We need the main plate of a small drawing robot that stands on three felt-tip markers and hops as it shakes. Datum: the middle of the markers, x right, y to the rear.

- Markers: on a 65 mm radius at -30, 90 and 210 degrees. Each wears a tape wrap 11.9 mm across, to be gripped, above a 13.3 mm collar that must stop against the plate's underside.
- Upright boards with tongues 14 × 3 mm, centred at y = -19, -10 and 31.5.
- A snap-in switch at radius 43, -30 degrees. It needs 13.6 × 8.6 mm, long side along the radius.
- Leads of 1.2 mm: two at (23, -9), two more near (-38, -5) and (-35, -12).
- A 42 × 17 mm window at y = 15.5, shared with the deck above.
- A propeller sweeps up to 32 mm either side of centre at y = -39. Keep 3 mm clear.
- An under plate of 3 mm MDF, glued on beneath, backs the rear arm over most of its width, but each front arm only with a strip 5 to 6 mm wide beside the switch or the leads. The collars pass through 13.2 mm rings in it.

A hand puts up to 37 N on the rear marker and up to 30 N on a front one. We build 1,000 a year, for dry rooms.

The plate is flat and full of openings, so I laser-cut it from 3 mm MDF, which needs no tooling for 1,000 pieces.

Three arms, with ends of 13 mm radius, reach the markers. Hollow edges join them. The front one has a 100 mm radius and lies at y = -35.7 where the propeller's sweep ends, 3.3 mm clear.

Each marker hole is 15 mm across with six round teeth. Their tips leave 11.5 mm, so they squeeze the 11.9 mm wrap. A 3 mm slit runs from each hole to the arm's end. The teeth reach 0.9 mm over the collar on each side and stop it.

Slots for the tongues are 14.2 × 3.2 mm, so glue can fill the play. The right-hand leads get a 4 mm hole, the left-hand ones a larger opening. That opening and the switch weaken the front arms, so I want these tested under the hand load. The rear arm has no opening between the tongue's slot at y = 31.5 and the marker hole. A spare 22 mm slot at y = 49 would leave only 7.4 mm of board on either side. With 37 N at the marker, 16 mm away, the plate alone would see 37 × 16 / (2 × 7.4 × 3² / 6) = 27 MPa, and MDF breaks at about 23 MPa, so the arm would hang on the under plate. The full width of 36.9 mm sees 11 MPa there.

The model, in CadQuery:

```python
"""Lower plate."""

import math
import cadquery as cq

BOARD = 3  # set to each batch as measured
PLAY = 0.2  # in every tongue's slot; glue fills it
SLOT = BOARD + PLAY
MARKER_CIRCLE = 65  # radius
GREEN_AT = -30
ARM_R = 13
FRONT_EDGE_R, SIDE_EDGE_R = 100, 190
GRIP_HOLE_R, TOOTH_R, TOOTH_CIRCLE, TEETH = 7.5, 1.5, 7.25, 6
SLIT_W = 3
OPENING = [(-30.5, 11), (-44.5, -11), (-34, -27), (-29.5, -21), (-22.5, -5.5), (-30.5, -5.5)]  # way for the leads
OPENING_R, ISLAND_R = 2.5, 7.5
LEAD_HOLE_D, LEAD_HOLE_AT = 4, (23, -9)
WINDOW_W, WINDOW_L, WINDOW_R, WINDOW_Y = 42, 17, 3, 15.5
POST_W = 14
POST_Y = 31.5
FRONT_CHEEK_Y, REAR_CHEEK_Y = -19, -10
SWITCH_R = 43
SWITCH_CUT_L, SWITCH_CUT_W = 13.6, 8.6


def polar(radius, angle):
    return radius * math.cos(math.radians(angle)), radius * math.sin(math.radians(angle))


def corners_near(body, points):
    upright = body.edges("|Z")
    return body.newObject(
        [upright.edges(cq.selectors.NearestToPointSelector((x, y, BOARD / 2))).val() for x, y in points]
    )


def deck_cutouts():
    """The window and the slot for the upright board at y = 31.5: the same in the deck above."""
    window = (
        cq.Workplane("XY")
        .center(0, WINDOW_Y)
        .rect(WINDOW_W, WINDOW_L)
        .extrude(BOARD)
        .edges("|Z")
        .fillet(WINDOW_R)
    )
    slot = cq.Workplane("XY").center(0, POST_Y).rect(POST_W + PLAY, SLOT).extrude(BOARD)
    return window.union(slot)


half_side, inradius = polar(MARKER_CIRCLE, 30)
opening = cq.Workplane("XY").polyline(OPENING).close().extrude(BOARD)
opening = corners_near(opening, OPENING[1:4]).fillet(OPENING_R)
opening = corners_near(opening, OPENING[5:]).fillet(ISLAND_R)
cutouts = deck_cutouts()

# Three round arm ends, joined by hollow arcs
ends, hollows, tips = [], [], []
for facing, radius in ((-90, FRONT_EDGE_R), (30, SIDE_EDGE_R), (150, SIDE_EDGE_R)):
    centre_at = inradius + math.sqrt((radius + ARM_R) ** 2 - half_side**2)
    centre = cq.Vector(*polar(centre_at, facing))
    arms = [cq.Vector(*polar(MARKER_CIRCLE, facing + turn)) for turn in (-60, 60)]
    ends.append([(arm + (centre - arm).normalized() * ARM_R).toTuple()[:2] for arm in arms])
    hollows.append(polar(centre_at - radius, facing))
    tips.append(polar(MARKER_CIRCLE + ARM_R, facing + 60))

outline = cq.Workplane("XY").moveTo(*ends[0][0])
for before, after, hollow, tip in zip(ends, ends[1:] + ends[:1], hollows, tips):
    outline = outline.threePointArc(hollow, before[1]).threePointArc(tip, after[0])
plate = outline.close().extrude(BOARD)

# Toothed marker holes, slit to the arm's end
teeth = (
    cq.Workplane("XY")
    .polarArray(TOOTH_CIRCLE, 180 / TEETH, 360, TEETH)
    .circle(TOOTH_R)
    .extrude(BOARD)
)
grip = (
    cq.Workplane("XY")
    .circle(GRIP_HOLE_R)
    .extrude(BOARD)
    .union(cq.Workplane("XY").box(ARM_R + 1, SLIT_W, BOARD, centered=(False, True, False)))
    .cut(teeth)
    .translate((MARKER_CIRCLE, 0, 0))
)
for turn in (0, 120, 240):
    plate = plate.cut(grip.rotate((0, 0, 0), (0, 0, 1), GREEN_AT + turn))

plate = plate.cut(opening).cut(cutouts)
plate = (
    plate.pushPoints([(0, FRONT_CHEEK_Y), (0, REAR_CHEEK_Y)])
    .rect(POST_W + PLAY, SLOT)
    .cutThruAll()
)
switch_cut = (
    cq.Workplane("XY")
    .box(SWITCH_CUT_L, SWITCH_CUT_W, BOARD, centered=(True, True, False))
    .translate((SWITCH_R, 0, 0))
    .rotate((0, 0, 0), (0, 0, 1), GREEN_AT)
)
plate = plate.cut(switch_cut)
plate = plate.pushPoints([LEAD_HOLE_AT]).circle(LEAD_HOLE_D / 2).cutThruAll()

result = plate
```
